- When a 200 A contact opens, its arc must leave the fixed copper bar and enter a stack of steel splitter plates. This part leads the arc's root there.
- Datum: the bar's top face, and the plane of the contact shaft; "out" is away from that plane.
- Bar: at least 16 mm wide, flat from 30 mm out. Beyond 38.5 mm a cable lug covers it.
- Splitters: the nearest has its outer face 25.75 mm out and stands from 6 to 28 mm above the bar. Up its middle runs a notch, 17 mm wide to 16 mm above the bar and from there narrowing to a peak at 21 mm. The splitter must not be touched.
- Chute: 24 mm wide inside. Its end wall lies 31.75 to 33.25 mm out and needs a foot to stand on, 1.5 mm above the bar.
- Load: 200 A for at most one half cycle of 60 Hz, about 50 times a year for 20 years.
- 12,000 a year.

An arc root burns whatever it stands on, so the runner is steel, which melts some 400 °C higher than the copper bar. Being magnetic, it also draws the arc. It is sheared from 14 mm strip, 1.5 mm thick, bent once and nickel plated. The strip's own width is the part's width, so there is no outline to blank.

The upright stands 29 mm out, 4 mm from the middle of the first splitter. That leaves a gap of 2.5 mm, which the arc can bridge as it climbs. It rises 20 mm above the bar, beside 14 mm of the splitter. For most of that height it faces the splitter's notch, and the arc must cross 2.9 mm from the upright's edges to the splitter's legs (1.5 mm sideways and 2.5 mm inward). Only its top 3 mm has steel straight opposite, at 2.5 mm.

The foot runs outward to 37.5 mm, 1 mm short of the cable lug. Its flat, 6 x 14 mm, is brazed to the bar. The foot's thickness also gives the chute's end wall its seat at 1.5 mm.

The section is 14 x 1.5 = 21 mm². At 200 A that is 9.5 A/mm², harmless for the 8 ms of a half cycle.

CAD program (CadQuery, mm):

```python
"""Arc runner. Leads the arc's root from the knee of a contact bar up beside the first splitter.
y = 0 is the plane of the contact shaft, and y points out; the bar's top face is at z = 68."""

import cadquery as cq

RUNNER_W, RUNNER_T, RUNNER_HEEL, RUNNER_TOP = 14, 1.5, 37.5, 88
BAR_TOP = 68
VENT_Y = 17
SPLITTERS = 5
SPLITTER_PITCH = 4
SPLITTER_YS = [end * VENT_Y + (k - (SPLITTERS - 1) / 2) * SPLITTER_PITCH for end in (-1, 1) for k in range(SPLITTERS)]
RUNNER_Y = SPLITTER_YS[-1] + SPLITTER_PITCH

outer_y, inner_y = RUNNER_Y - RUNNER_T / 2, RUNNER_Y + RUNNER_T / 2
inner_z = BAR_TOP + RUNNER_T

result = (
    cq.Workplane("YZ")
    .polyline([
        (RUNNER_HEEL, BAR_TOP),
        (RUNNER_HEEL, inner_z),
        (inner_y, inner_z),
        (inner_y, RUNNER_TOP),
        (outer_y, RUNNER_TOP),
        (outer_y, BAR_TOP),
    ])
    .close()
    .extrude(RUNNER_W / 2, both=True)
    .edges(cq.selectors.NearestToPointSelector((0, outer_y, BAR_TOP)))
    .fillet(2 * RUNNER_T)
    .edges(cq.selectors.NearestToPointSelector((0, inner_y, inner_z)))
    .fillet(RUNNER_T)
)
```
